The cutting deck of a robotic mower swings on two steel pins, and one block on each side hangs its pin from the chassis. Measure down from the chassis' flat underside, and outward from the side of the deck's arm.
- The pin is 5 mm thick. Its axis lies 11 mm down, and it stands 9 mm out of the arm.
- The pin is only pressed into the arm, and must not be able to walk out.
- The chassis offers two holes for 3.5 mm screws, 15 mm ahead of the pin and 15 mm behind it, 6.5 mm out from the arm.
- The deck swings 6 degrees down and 2 degrees up, often, and without grease.
- If the deck catches on a root, both drive wheels at full torque may put 87 N on one block.
- Wet clippings collect here.
- 60,000 a year.

What matters is a dry bearing that wet grass does not seize, so the whole block is moulded in acetal and needs no bush. It starts 0.5 mm from the arm and is 12 mm wide at the chassis. Its draft takes 0.2 mm off each side at the pin's height, so 8.3 mm of the pin runs in it. At 87 N the pressure is 87 / (5 × 8.3) = 2.1 MPa, which is light for acetal.

The bore is blind. A floor of 2.2 mm closes its outer end, and the pin stops there after about 1 mm. The bore is 5.2 mm at its end and opens slightly toward the arm, since a slide forms it.

A foot of 40 x 12 x 2.5 mm takes the two screws. A pull of 87 N, 11 mm below the chassis, loads a screw with only 87 × 11 / 30 = 32 N. The tower between them is cored from above, which leaves about 2.4 mm over the bore and avoids a thick lump that would sink.

The part in build123d (millimetres):

```python
"""Pivot block.

z = 0 is the chassis' underside. The origin lies midway between the screws, 6.5 mm out from the arm, and +y points outward.
FLOOR_Z and PIVOT_Z are heights above the lawn.
"""

import math
from build123d import *

WALL = 2.5  # thickness of the foot
DRAFT = 1
MID = (3.5, 2.7, 3.9, 8)
FLOOR_Z = 62
PIVOT_Z = 51
PIVOT_D = 5
BLOCK_W = 12
BLOCK_SCREW = 15
BLOCK_FLOOR = 2.4  # closes the pin's hole, so that the pin cannot walk out; the draft leaves 2.2 of it


def tan(degrees):
    return math.tan(math.radians(degrees))


def rib(length, width, z0, z1, at=(0, 0), draft=DRAFT):
    """A rib of that size at its root z0, which narrows toward z1."""
    less = abs(z1 - z0) * tan(draft)
    way = math.copysign(1, z1 - z0)
    plane = Plane((at[0] - length / 2, at[1] + way * width / 2, z0), x_dir=(1, 0, 0), z_dir=(0, -way, 0))
    return Solid.make_wedge(length, abs(z1 - z0), width, less, less, length - less, width - less, plane)


def peg(d, z0, z1, at=(0, 0), draft=DRAFT):
    """A round boss or core pin: d across at its free end z1, and wider toward its root z0."""
    length = abs(z1 - z0)
    plane = Plane((*at, z0), x_dir=(1, 0, 0), z_dir=(0, 0, z1 - z0))
    return Solid.make_cone(d / 2 + length * tan(draft), d / 2, length, plane) if draft else Solid.make_cylinder(d / 2, length, plane)


def pivot_bore():
    return Location((0, 0, PIVOT_Z - FLOOR_Z), (-90, 0, 0)) * peg(PIVOT_D + 0.2, -30, BLOCK_W / 2 - BLOCK_FLOOR, draft=0.5)


drop = FLOOR_Z - PIVOT_Z
with BuildPart() as bearing:
    with BuildSketch():
        RectangleRounded(2 * BLOCK_SCREW + 10, BLOCK_W, 3)
    extrude(amount=-WALL, taper=DRAFT)
    with BuildSketch():
        RectangleRounded(12, BLOCK_W, 1)
    extrude(amount=-drop - 5.5, taper=DRAFT)
    add(rib(7, BLOCK_W - 5, 0, -drop + 5), mode=Mode.SUBTRACT)
    add(pivot_bore(), mode=Mode.SUBTRACT)
    with Locations((-BLOCK_SCREW, 0), (BLOCK_SCREW, 0)):
        Hole(MID[2] / 2)

result = bearing.part
```
